Wanted: the link that lets one air piston drive both jaws of a gripper. Datum: middle of the housing joint at mid-stroke; x along the jaws' stroke, y rearward, z up. The link moves ±3.5 mm along z, each jaw ±4 mm along x.

- **Jaws:** each has a slot 3.5 mm wide, from 4.25 to 6.8 mm off the axis in y, passing through x 0, z −7. The front slot rises 41.2° toward +x, the rear one toward −x. Between them x ±7, y ±4.25 stays free over the whole stroke, down to z −14.2.
- **Guide:** 8 mm bush at z 0 to 5, then a lobed seal of 7.65 mm inside width up to z 7.2.
- **Piston:** 6.00 mm square seat, corner radii 0.85, from z 11.8 to 14.3; an M3 screw from above enters 6.5 mm.

Loads at 8 bar: 507 N down, 467 N up, 1.7 Nm of twist reversing at every stroke, and 270 N along x at z −7 if one jaw is blocked. Greased; 4,000 a year.

Rod, head and ribs are one piece of 16MnCr5, so no joint lies between the ribs and the piston's seat. The rod is turned, the ribs and square are milled, and the piece is then case-hardened and ground.

The 7.97 mm rod runs in the bush. With one jaw blocked, 270 N × 13 mm bends it by 3.5 Nm at the lowest position, and the piston's 507 N, which then bears on one rib 5.5 mm off the axis, by 2.8 Nm in the other plane. Together that is 4.5 Nm / 50 mm³ = 90 MPa, still far below the steel's yield point.

The ribs are 3.47 mm wide, which leaves 0.03 mm in the slots. They bear over 2 mm of depth and at least 3.7 mm of length, so with both jaws sharing the load the flank pressure is near 40 MPa at 8 bar. An undercut at each root lets the grinding wheel run out, and the slot's edge lies over it.

At the top, a 6.02 mm square presses into the piston's seat and takes the twist without play. Its corners lie on a 7.35 mm circle, so they pass the seal. A taper below them opens the seal onto the rod.

The model, in OpenSCAD:

```openscad
// Wedge hook.

$fn = 96;
eps = 0.01;

PITCH = [[2, 0.4], [2.5, 0.45], [3, 0.5], [4, 0.7], [5, 0.8], [6, 1]];  // metric coarse threads; blind ones run past their screw by the tap's lead or more
STROKE = 8;  // of each jaw
TRAVEL = 7;  // of the piston
SLOPE = atan2(TRAVEL, STROKE);
END_GAP = 0.3;  // left between the piston and the cover or roof when the jaws are on their stops
ROD_SIZE = 8;
PLAY = 0.03;
QUAD_W = 2.2;
LAND = 0.8;  // beside a seal's groove
LEAD_IN = 0.7;  // height of the taper that opens the seal, 24 degrees to the axis
COVER_T = 5.5;
BUSH_L = 5;
BOSS_TOP = BUSH_L + QUAD_W + LAND;
PISTON_Z = COVER_T + END_GAP + TRAVEL / 2;
NEST_DEPTH = BOSS_TOP - COVER_T;
KEY_FLATS = 6;
KEY_DEPTH = 2.5;
KEY_PRESS = 0.02;  // the crossed ribs twist the rod to and fro at every stroke, so the square has no play
ROD_SEAT = NEST_DEPTH + KEY_DEPTH;
SLOT_W = 3.5;
HEAD_L = 10;
HEAD_T = 8;
HEAD_H = 6.4;
HEAD_Z = -7;
RIB_L = 4.4;
RIB_Y = 6.5;
RIB_W = SLOT_W - PLAY;
UNDERCUT_W = 0.5;  // round each rib's root: the wheel runs out in it, and the slot's edge lies over it
UNDERCUT = 0.15;
ROD_D = ROD_SIZE - PLAY;
ROD_TOP = PISTON_Z + ROD_SEAT;
KEY_H = KEY_DEPTH + 0.2;
SPIGOT_D = 7.35;  // the corners pass the rod seal
SPIGOT_FLATS = KEY_FLATS + KEY_PRESS;  // the flats are ground, and run out below the piston's seat
NECK_D = 7.5;
NECK_L = 0.8;
ROD_THREAD = 8.3;
ROD_DEPTH = 9.8;

head_top = HEAD_Z + HEAD_H / 2;
shoulder = ROD_TOP - KEY_H;

// cutter for a tapped hole that goes down from z = 0, with a 90 degree countersink
module tapped(size, thread, depth) {
    drill = size - lookup(size, PITCH);
    csk = 1.1 * size;
    rotate_extrude()
        polygon([
            [0, -depth], [drill / 2, -depth], [drill / 2, -thread], [size / 2, -thread],
            [size / 2, -(csk - size) / 2], [csk / 2 + eps, eps], [0, eps],
        ]);
}

// the rod, from its neck up
module rod() {
    difference() {
        rotate_extrude()
            polygon([
                [0, head_top - eps], [NECK_D / 2, head_top - eps],
                [NECK_D / 2, head_top + NECK_L], [ROD_D / 2, head_top + NECK_L],
                [ROD_D / 2, shoulder - LEAD_IN], [SPIGOT_D / 2, shoulder],
                [SPIGOT_D / 2, ROD_TOP], [0, ROD_TOP],
            ]);
        translate([0, 0, shoulder])
            linear_extrude(KEY_H + eps)
                difference() {
                    square(2 * ROD_SIZE, center = true);
                    square(SPIGOT_FLATS, center = true);
                }
        translate([0, 0, ROD_TOP])
            tapped(3, ROD_THREAD, ROD_DEPTH);
    }
}

module head() {
    translate([0, 0, HEAD_Z])
        cube([HEAD_L, HEAD_T, HEAD_H], center = true);
}

module rib(width, start) {
    translate([0, -start, HEAD_Z])
        rotate([90, 0, 0])
            linear_extrude(RIB_Y - start)
                rotate(SLOPE)
                    hull()
                        for (x = [-RIB_L / 2, RIB_L / 2])
                            translate([x, 0])
                                circle(d = width);
}

union() {
    rod();
    head();
    for (turn = [0, 180])  // the ribs cross: one for each jaw
        rotate(turn) {
            rib(RIB_W - 2 * UNDERCUT, HEAD_T / 2 - eps);
            rib(RIB_W, HEAD_T / 2 + UNDERCUT_W);
        }
}
```
